For the outer 2,388 mm of a box beam, design the plate that closes it above and below between two side walls. A carriage with a welding arm hangs from rails under the lower one.

- The side walls' inner faces are 440 mm apart.
- Rail seats, 60 mm wide, are welded under the lower plate, 150 mm either side of the middle.
- With the arm stretched sideways, one runner block, 112 mm long, pulls down with up to 6 kN.
- The beam is lifted by its root and by one M16 eye bolt on top, which carries 5.5 kN. The eye bolt stands 1,766 mm from the inner end and 150 mm off the middle.
- The inside cannot be reached once the box is closed.
- Upper and lower should be one part; 80 a year.

The lower plate has the harder work, so it sets the thickness. A block pulls 70 mm in from the side wall with 6 kN, which makes 420 N·m. Spread over about 250 mm of length, 12 mm of plate sees 420,000 / (250 × 12² / 6) = 70 MPa, comfortable for S355. As chords of the box, the same plates do most of the work against sag.

The piece is a plain rectangle, 2,388 × 440 × 12 mm, laser-cut to fit between the walls and welded along both edges.

Its one hole is for the eye bolt. At 16 mm it would leave an M16 bolt no play, so the bolt could jam before it reaches its nut. The hole is therefore 19 mm, which also takes the collar of an M16 weld nut. Twelve millimetres is short for an M16 thread in lifting, so a nut is welded inside before the box is closed. The lower plate keeps the same hole, where a rail seat covers it. One part then serves both places.

CAD program (CadQuery, mm):

```python
"""Tip chord plate, drawn about its centre and lying on z = 0; its inner end is at +x.

BEAM_TIP, BEAM_SPLICE and EYE_AT count x from the machine's origin, 1,890 mm beyond the inner end.
"""

import cadquery as cq

BEAM_TIP = -4278
BEAM_SPLICE = -1890
BEAM_W = 460
BEAM_T = 10
BEAM_FLOOR_T = 12
EYE_AT = (-3656, -150)


def middle(limits):
    return sum(limits) / 2


def span(limits):
    return limits[1] - limits[0]


TIP_X = (BEAM_TIP, BEAM_SPLICE)
BEAM_INSIDE = BEAM_W - 2 * BEAM_T

result = (
    cq.Workplane("XY")
    .box(span(TIP_X), BEAM_INSIDE, BEAM_FLOOR_T, centered=(True, True, False))
    .pushPoints([(EYE_AT[0] - middle(TIP_X), EYE_AT[1])])
    .circle(19 / 2)  # takes the collar of an M16 weld nut
    .cutBlind(BEAM_FLOOR_T)
)
```
